A roller conveyor module stands on a vehicle's chassis on two of these rails, one along each side. Zero is the module's middle; x runs outward, y along the rail, and heights are from the floor.

1. The chassis ledge supports it from x = 213 to 277, at 298 high; at one end of the module it stops 204 from the middle. M10 screws go down at x = 236, y = -55 and 135, and an 8 mm pin stands at y = 0.
2. End walls are welded on at y = ±288, each by a leg that stands from x = 288 outward. Each puts up to 675 N on the rail, while a load enters over it.
3. A side cover lies against x = 338.5, with M5 screws at 314 high, y = -254, 0 and 254.
4. An upright is welded on top at x = 290 to 335, y = -25. It can push across with about 1.2 kN.
5. Two M6 socket screws above, at (321, 0) and (306, 52), are turned from below.
6. A cable duct takes M4 screws at x = 282, y = ±150.
7. The same rail must serve both sides. The other side is laid out like this one, turned half round about the module's middle. Make 400 a year.

The chassis ledge ends at 277 but the cover stands at 338.5, so the rail is an angle: a foot 120 mm wide that bridges the two, and an upright flange, 32 mm high, for the cover. I fold it from 3.04 mm S235, which also takes the M5 and M4 threads directly.

Beyond y = ±200 the foot is cut back to 50 mm. There the rail carries each end wall as a short cantilever: 675 x 88 / 834 = 71 MPa.

The pin's hole is a slot, 10.4 x 8.4 mm, long across the vehicle. It fixes the module lengthwise and leaves (10.4 - 8) / 2 = 1.2 mm each way at each rail for the width of the weldment. The M10 holes are 11 mm. They leave only 0.5 mm each way at each of the two rails, so they set the limit: the width may be 2 x 0.5 = 1 mm over or under.

Two 12 mm holes pass the key to the screws above. Both ends are cut alike, so turning the rail round makes it fit the other side.

The part in build123d (millimetres):

```python
"""Base rail."""

from build123d import *

SKIN = 1.52
LIGHT = 1.9
STIFF = 2.28
BOX = 2.66
FRAME = 3.04
SIDE = 4.76
HEAVY = 6.35
BEND_RADIUS = {1.21: 1.3, SKIN: 1.6, LIGHT: 2.5, STIFF: 2.5, BOX: 3.2, FRAME: 3.2, 3.42: 5, SIDE: 5, HEAVY: 8}
CLEAR = {3: 3.4, 4: 4.5, 5: 5.5, 6: 6.6, 8: 9, 10: 11}
HALF_WIDTH = 340
CHASSIS_TOP = 298
LEDGE_X = 213
BAY_BOLTS, BAY_DOWELS = [(s * 236, s * y) for s in (-1, 1) for y in (-55, 135)], [(-236, 0), (236, 0)]  # the M10 screws and the pins of both sides; this rail takes those at +x
BULKHEAD_Y = 288
FRAME_X = HALF_WIDTH - SKIN
ARCH_X = 288
DUCT_X = 268
DUCT_SCREWS = [(14, -150), (14, 150)]
STOP_X = 321
ACTUATOR_AT = (-15, 52)
COVER_LOW_Z = 314
BASE_SCREWS = [(y, COVER_LOW_Z) for y in (-254, 0, 254)]
WAYS = {"x": Vector(1, 0, 0), "y": Vector(0, 1, 0), "z": Vector(0, 0, 1)}
PLANES = {"x": Plane.YZ, "y": Plane.XZ, "z": Plane.XY}  # a sketch across x is drawn in (y, z), across y in (x, z), across z in (x, y)
HERE = Location()


def shifted(points, du=0, dv=0):
    return [(u + du, v + dv) for u, v in points]


def rect(u0, u1, v0, v1, radius=0):
    return [(u0, v0, radius), (u1, v0, radius), (u1, v1, radius), (u0, v1, radius)]


def outline(corners):
    """A sketch through corners (u, v), or (u, v, radius) where one is rounded."""
    with BuildSketch() as sketch:
        Polygon(*[c[:2] for c in corners], align=None)
        for radius in sorted({c[2] for c in corners if len(c) > 2 and c[2]}):
            wanted = [Vector(c[:2]) for c in corners if c[2:] == (radius,)]
            fillet([v for v in sketch.vertices() if any((Vector(v) - w).length < 1e-4 for w in wanted)], radius)
    return sketch.sketch


def plate(axis, start, end, shape, at=HERE, mode=Mode.ADD):
    """Extrudes an outline along an axis."""
    sketch = outline(shape) if isinstance(shape, list) else shape
    low, way = min(start, end), (at * Pos(WAYS[axis])).position - at.position
    extrude(at * Pos(WAYS[axis] * low) * PLANES[axis].location * sketch, abs(end - start), dir=way, mode=mode)


def window(axis, start, end, shape, at=HERE):
    plate(axis, start, end, shape, at, Mode.SUBTRACT)


def rounds(axis, start, end, diameter, points=((0, 0),), at=HERE, mode=Mode.ADD):
    with BuildSketch(mode=Mode.PRIVATE) as sketch:
        with Locations(*points):
            Circle(diameter / 2)
    plate(axis, start, end, sketch.sketch, at, mode)


def holes(axis, start, end, diameter, points=((0, 0),), at=HERE):
    rounds(axis, start, end, diameter, points, at, Mode.SUBTRACT)


def slots(axis, start, end, length, width, points, angle=0):
    with BuildSketch(mode=Mode.PRIVATE) as sketch:
        with Locations(*points):
            SlotOverall(length, width, rotation=angle)
    window(axis, start, end, sketch.sketch)


def folded(axis, start, end, path, thickness, at=HERE):
    """Bent sheet: its section lies to the left of path, with one radius inside every bend."""
    radius, corners = BEND_RADIUS[thickness], [Vector(p) for p in path]
    lefts = [(b - a).normalized().rotate(Axis.Z, 90) for a, b in zip(corners, corners[1:])]
    near, far = [], []
    for corner, before, after in zip(corners, lefts[:1] + lefts, lefts + lefts[-1:]):
        turn = before.cross(after).Z
        inner = corner + (before + after) * thickness / (1 + before.dot(after))
        radii = (0, 0) if abs(turn) < 1e-6 else (radius + thickness, radius) if turn > 0 else (radius, radius + thickness)
        near.append((corner.X, corner.Y, radii[0]))
        far.append((inner.X, inner.Y, radii[1]))
    plate(axis, start, end, near + far[::-1], at)


foot = (CHASSIS_TOP, CHASSIS_TOP + FRAME)
with BuildPart() as part:
    folded("y", -BULKHEAD_Y, BULKHEAD_Y, [(LEDGE_X + 5, CHASSIS_TOP), (FRAME_X, CHASSIS_TOP), (FRAME_X, 330)], FRAME)
    for s in (-1, 1):
        window("z", *foot, rect(0, ARCH_X, s * 200, s * (BULKHEAD_Y + 20), 10))
    holes("z", *foot, CLEAR[10], [p for p in BAY_BOLTS if p[0] > 0])
    slots("z", *foot, 10.4, 8.4, BAY_DOWELS[1:])
    holes("z", *foot, 4, shifted(DUCT_SCREWS, DUCT_X))
    holes("z", *foot, 12, shifted([(0, 0), ACTUATOR_AT], STOP_X))  # for the hexagon key
    holes("x", 0, FRAME_X, 5, BASE_SCREWS)

result = part.part
```
